Design the lower end of a breather's gel chamber. It leads air between an oil cup and the gel, and carries the cup. Depths are below the gasket's seat; yearly need 20,000.

- Gasket: 81.2 mm outside, 7.5 mm tall, needing 1 mm of room across.
- Stud: its 9 mm shoulder is at depth 0 with a 36 × 0.5 mm screen under it. The M6 end reaches 17 mm. A 12 mm washer, spring washer and nut, 8.4 mm together, are tightened by socket from below, with 750 N on the gasket.
- Cup: rim 59.5 mm across, its top at depth 2. It has seven 5 mm air notches, 45° apart, and an 11 mm keyway in front. Oil stands at depth 22, the flat of the cup's floor at 37.5. Air must bubble through 3 to 6 mm of oil.
- Bail: tongues 2 × 0.8 mm, pivoting at depth 9, 3 mm behind centre, with shoulders 76 mm apart.

Air needs 50 mm². Outdoors, ten years.

One casting can hold the gasket, hub, dip tube, cup seat and lugs, so I die cast it in aluminium A380 and powder coat it. It doesn't creep under the clamp.

The rim's wall is 2 mm, to give the gasket its room: the rim is 82.4 mm inside at the seat, about 82.3 mm once coated, which leaves 1.1 mm where 1 mm is needed. A 2.2 mm wall would make it 82.0 mm there, about 81.9 mm once coated, and leave only 0.7 mm.

The dip tube's lip is at depth 26.5, so 4.5 mm of oil covers it and 11 mm stays free above the flat of the cup's floor. Its bore is 31.5 mm at the lip, wide enough for a socket on the nut.

Four spokes carry a 14 mm hub with a 6.6 mm hole. A recess 38.5 mm across and 0.5 mm deep takes the screen, and the hub clamps it against the stud's shoulder.

The cup's rim enters a 60.2 mm groove, 1 mm deep, and a skirt 2 mm deeper that holds it sideways and sheds rain. Seven flutes lead air up to its notches. A 10 mm key fits the keyway, so the cup goes in one way only.

The lugs' inner faces are 77 mm apart at the root, just outside the bail's shoulders. Their 2.5 mm pivot holes are drilled in a jig.

The model, in CadQuery:

```python
"""Bottom cap. z = 0 is on the floor's underside, 3 mm below the gasket's seat, so depth = 3 - z. The front is toward -y."""

from math import cos, radians, sin, tan
import cadquery as cq

CAP_D, RIM_H, RIM_WALL, RIM_R, EDGE_R = 87, 8.5, 2, 1.5, 0.6  # the wall leaves the gasket 1.1 of room once coated
CAP_FLOOR = 3
DRAFT, CORE_DRAFT = 2, 3
CAST_R = 1
SPOKE_W, WINDOW_R = 2.5, 0.8  # four spokes carry the hub, and the air passes between them
DIP_D, DIP_L, DIP_DRAFT = 35, 23.5, 1
DIP_BORE = 31.5  # at the lip
HUB_D, HUB_DROP, HUB_HOLE = 14, 3.5, 6.6
RECESS_D, RECESS_H = 38.5, 0.5  # takes the screen wherever it lies on the stud
LUG_X, LUG_T, LUG_W, LUG_L, LUG_R, LUG_DRAFT = 38.5, 4.5, 13, 11, 1.5, 4
PIVOT_DROP, PIVOT_Y, PIVOT_D = 6, 3, 2.5  # behind the middle: the bail shuts past centre and opens clear of the cup
GROOVE_D, GROOVE_W, GROOVE_H, GROOVE_RAMP = 60.2, 3, 1, 2  # the cup's rim seats in this groove
SKIRT_D, SKIRT_H, SKIRT_DRAFT = 67, 2, 5  # holds the rim sideways and sheds rain
FLUTE_D, FLUTE_R = 7, 28.4  # a flute in the skirt leads air up to each notch of the rim
KEY_W, KEY_H, KEY_FLANK = 10, 2, 60  # lets the cup in only with its keyway in front
CUP_D = 59.5
NOTCH_ANGLES = range(45, 360, 45)


def lean(height, angle):
    return height * tan(radians(angle))


def turned(points, rounds):
    """A body turned about the z axis; rounds gives the radius at each rounded corner of its section."""
    section = cq.Sketch().polygon([*points, points[0]])
    for corner, radius in rounds.items():
        section = section.reset().vertices(cq.selectors.NearestToPointSelector(corner)).fillet(radius)
    return cq.Workplane("XZ").placeSketch(section.reset()).revolve(360, (0, 0, 0), (0, 1, 0))


def dish():
    """Floor and rim of a cap, open toward +z."""
    outer, inner = CAP_D / 2, CAP_D / 2 - RIM_WALL
    heel, root = (outer - lean(RIM_H, DRAFT), 0), (inner - lean(RIM_H - CAP_FLOOR, CORE_DRAFT), CAP_FLOOR)
    return turned(
        [(0, 0), heel, (outer, RIM_H), (inner, RIM_H), root, (0, CAP_FLOOR)],
        {(inner, RIM_H): EDGE_R, heel: RIM_R, root: CAST_R},  # the edge radius leads the gasket in
    )


def windows(hub_d, lower_d, upper_d, z, height):
    """The air passages between the spokes of a hub, narrowing upward from z."""
    draft = lean(height, DRAFT)
    base = cq.Vector(0, 0, z)
    hub = cq.Workplane(obj=cq.Solid.makeCone(hub_d / 2, hub_d / 2 + draft, height, base))
    passages = cq.Workplane(obj=cq.Solid.makeCone(lower_d / 2, upper_d / 2, height, base)).cut(hub)
    low, high = SPOKE_W / 2, SPOKE_W / 2 + draft
    for plane in ("XZ", "YZ"):
        spoke = (
            cq.Workplane(plane)
            .polyline([(-low, z), (low, z), (high, z + height), (-high, z + height)])
            .close()
            .extrude(lower_d, both=True)
        )
        passages = passages.cut(spoke)
    return passages.edges().filter(lambda e: z + 1 < e.Center().z < z + height - 1).fillet(WINDOW_R)


drilled = True

seat_z = CAP_FLOOR - RECESS_H
hub_h = HUB_DROP + seat_z
throat = DIP_BORE / 2 - lean(DIP_L - HUB_DROP, DRAFT)

# dip tube
root = (DIP_D / 2 + lean(DIP_L, DIP_DRAFT), 0)
dip_tube = turned(
    [(0, -HUB_DROP), (throat, -HUB_DROP), (DIP_BORE / 2, -DIP_L), (DIP_D / 2, -DIP_L), root,
     (CUP_D / 2, 0), (0, seat_z)],
    {root: CAST_R},
)
cap = dish().union(dip_tube)

lugs = (
    cq.Sketch()
    .circle(LUG_X + LUG_T)
    .rect(CAP_D, LUG_W, mode="i")
    .rect(2 * LUG_X, CAP_D, mode="s")
    .clean()
    .vertices("<Y or >Y")
    .fillet(LUG_R)
    .reset()
)
cap = cap.union(cq.Workplane("XY").placeSketch(lugs).extrude(-LUG_L, taper=LUG_DRAFT))
cap = cap.union(cq.Workplane("XY").placeSketch(lugs).extrude(RIM_R))

# groove
land, wall = GROOVE_D / 2 - GROOVE_W, (GROOVE_D / 2 + lean(GROOVE_H, SKIRT_DRAFT), 0)
groove = turned(
    [(land - GROOVE_RAMP, 0), wall, (GROOVE_D / 2, GROOVE_H), (land, GROOVE_H)],
    {(GROOVE_D / 2, GROOVE_H): EDGE_R, (land, GROOVE_H): EDGE_R},
)
cap = cap.cut(groove)

# skirt
edge = (GROOVE_D / 2 + lean(GROOVE_H + SKIRT_H, SKIRT_DRAFT), -SKIRT_H), (SKIRT_D / 2, -SKIRT_H)
skirt = turned(
    [wall, *edge, (SKIRT_D / 2 + lean(SKIRT_H, SKIRT_DRAFT), 0)],
    {corner: EDGE_R for corner in edge},
)
cap = cap.union(skirt)

# flutes
flutes = (
    cq.Workplane("XY", origin=(0, 0, -SKIRT_H))
    .pushPoints([(FLUTE_R * sin(radians(a)), -FLUTE_R * cos(radians(a))) for a in NOTCH_ANGLES])
    .circle(FLUTE_D / 2)
    .extrude(SKIRT_H + GROOVE_H, taper=SKIRT_DRAFT)
)
cap = cap.cut(flutes)

# key
key_foot = KEY_W / 2 - lean(KEY_H, 90 - KEY_FLANK)
key = (
    cq.Workplane("XZ", origin=(0, -land, 0))
    .polyline([(-key_foot, GROOVE_H - KEY_H), (key_foot, GROOVE_H - KEY_H),
               (KEY_W / 2, GROOVE_H), (-KEY_W / 2, GROOVE_H)])
    .close()
    .extrude(GROOVE_W + EDGE_R)
)
cap = cap.union(key)

cap = cap.cut(cq.Workplane("XY", origin=(0, 0, seat_z)).circle(RECESS_D / 2).extrude(RECESS_H))
cap = cap.cut(windows(HUB_D, 2 * throat, 2 * (throat - lean(hub_h, CORE_DRAFT)), -HUB_DROP, hub_h))
hub_hole = (
    cq.Workplane("XY", origin=(0, 0, -HUB_DROP))
    .circle(HUB_HOLE / 2 + lean(hub_h, CORE_DRAFT))
    .extrude(hub_h, taper=CORE_DRAFT)
)
cap = cap.cut(hub_hole)

if drilled:
    for x in (-LUG_X, LUG_X):
        pivot = (
            cq.Workplane("YZ", origin=(x, PIVOT_Y, -PIVOT_DROP))
            .circle(PIVOT_D / 2)
            .extrude(LUG_W / 2, both=True)
        )
        cap = cap.cut(pivot)

result = cap
```
